- Short shaft that passes a belt pulley's torque to a strain wave reducer in a robot's wrist.
- Datum: the end face of the reducer's input, 12 mm across; outward is positive.
- Reducer input: 8 mm bore with a flat 3.5 mm from the axis, 6 mm deep, and a passage for an M4 screw from behind.
- Two 608 bearings (8 mm bore) from 0 to 14 mm.
- Seal lip for a 12 mm shaft, from 15 to 18 mm.
- Pulley: 8 mm bore with the same flat, from 18.5 to 22 mm; an M4 screw and washer hold it.
- Load: 1.3 N m at peak, reversing, up to 2,250 rpm. Each screw clamps with 4 kN.
- Grease on the reducer's side, none allowed beyond the seal.
- 200 a year.

Everything sits on one 8 mm shaft with a single 12 mm collar, from 14 to 18.5 mm. The collar does three jobs: it stops the bearings on one side and the pulley on the other, and the seal runs on it. Its inner edge has to slip through the seal's lip, so it has a polished radius of 0.6 mm: a 0.3 mm chamfer, which starts at 11.4 mm across, would be too small and might cut the lip. The face that is left, 10.8 mm across, still carries 0.15 × 4,000 × 0.00485 = 2.9 N m.

The inner M4 screw pulls reducer input and bearing rings against the collar, and the outer one pulls the pulley. Friction carries 0.15 × 4,000 × 0.005 = 3 N m, more than the 1.3 N m peak, so nothing rocks on the flats when the drive reverses.

The shaft ends 0.5 mm short of the bottom of the reducer's bore and of the pulley's outer face, so each screw clamps the part and not the shaft.

C45 is turned from bar and milled for the two flats. The seal's land is hardened, and all seats are ground. The 7.99 mm seats slide through both bearings.

CAD program (CadQuery, mm):

```python
"""Tilt stub. z points outward, and the end face of the reducer's input lies at z = 61."""

import math
import cadquery as cq

LEAD = 0.3  # lead-in chamfers
POINT = 140  # drills
PITCH = {3: 0.5, 4: 0.7, 5: 0.8, 6: 1, 8: 1.25, 10: 1.5, 12: 1.75, 16: 2}

WAVE_FLANGE = 7
WAVE_INPUT = 12
TILT_BELT = (118, 36, 48, 9)
PULLEY_HUB = 5
PULLEY_GAP = 5
PULLEY_SIDE = 2
BEARINGS = {"mitre": (8, 22, 7)}
SEALS = {"mitre": (12, 22, 7), "stub": (12, 19, 3)}
WRIST_SIDE = 60
WAVE_SEAT = 49
NOSE_L = 80
SPINDLE_D = 8
SPINDLE_FLAT = 3.5
RIM_AT, PULLEY_END, SHOULDER_D = WRIST_SIDE + PULLEY_GAP + PULLEY_HUB, 81, SEALS["mitre"][0]
SPINDLE_SHOULDER, SHAFT_END, END_PLAY = NOSE_L + WAVE_FLANGE - WAVE_INPUT, PULLEY_END - 0.5, 0.01
END_L = SHAFT_END - SPINDLE_SHOULDER
STUB_SEAT = WAVE_SEAT + WAVE_INPUT
STUB_LIP = STUB_SEAT + 2 * BEARINGS["mitre"][2]
STUB_SEAL_AT = STUB_LIP + 1
INPUT_END, TILT_PULLEY_END = STUB_SEAL_AT + SEALS["stub"][2], RIM_AT + TILT_BELT[3] + 2 * PULLEY_SIDE
STUB_SHOULDER, STUB_END = INPUT_END + 0.5, TILT_PULLEY_END - 0.5
SEAL_LEAD_R = 0.6  # polished, on the collar's edge that slips through the seal's lip
STUB_START = STUB_SEAT - END_L
STUB_THREADS = [(STUB_START, 1, 4, 8), (STUB_END, -1, 4, 9)]  # z of the face, direction into the metal, size, depth
STUB_FLATS = [(STUB_START, STUB_SEAT), (STUB_SHOULDER, STUB_END)]


def tapped(z, into, d, depth):
    """The metal that a blind tapped hole on the axis takes away."""
    r = (d - PITCH[d]) / 2
    deep = depth + 2.5 * PITCH[d]
    tip = r / math.tan(math.radians(POINT / 2))
    profile = [(0, 0), (d / 2, 0), (d / 2, depth), (r, depth), (r, deep), (0, deep + tip)]
    return (
        cq.Workplane("XZ")
        .polyline([(x, z + into * y) for x, y in profile])
        .close()
        .revolve(360, (0, 0), (0, 1))
    )


end_r = (SPINDLE_D - END_PLAY) / 2
collar_r = SHOULDER_D / 2

result = (
    cq.Workplane("XZ")
    .moveTo(0, STUB_START)
    .lineTo(end_r - LEAD, STUB_START)
    .lineTo(end_r, STUB_START + LEAD)
    .lineTo(end_r, STUB_LIP)
    .lineTo(collar_r - SEAL_LEAD_R, STUB_LIP)
    .tangentArcPoint((collar_r, STUB_LIP + SEAL_LEAD_R), relative=False)
    .lineTo(collar_r, STUB_SHOULDER - LEAD)
    .lineTo(collar_r - LEAD, STUB_SHOULDER)
    .lineTo(end_r, STUB_SHOULDER)
    .lineTo(end_r, STUB_END - LEAD)
    .lineTo(end_r - LEAD, STUB_END)
    .lineTo(0, STUB_END)
    .close()
    .revolve(360, (0, 0), (0, 1))
)

for low, high in STUB_FLATS:
    result = result.cut(
        cq.Workplane("XY", origin=(SPINDLE_FLAT, 0, low))
        .box(SPINDLE_D - SPINDLE_FLAT, 2 * SPINDLE_D, high - low, centered=(False, True, False))
    )

for thread in STUB_THREADS:
    result = result.cut(tapped(*thread))
```
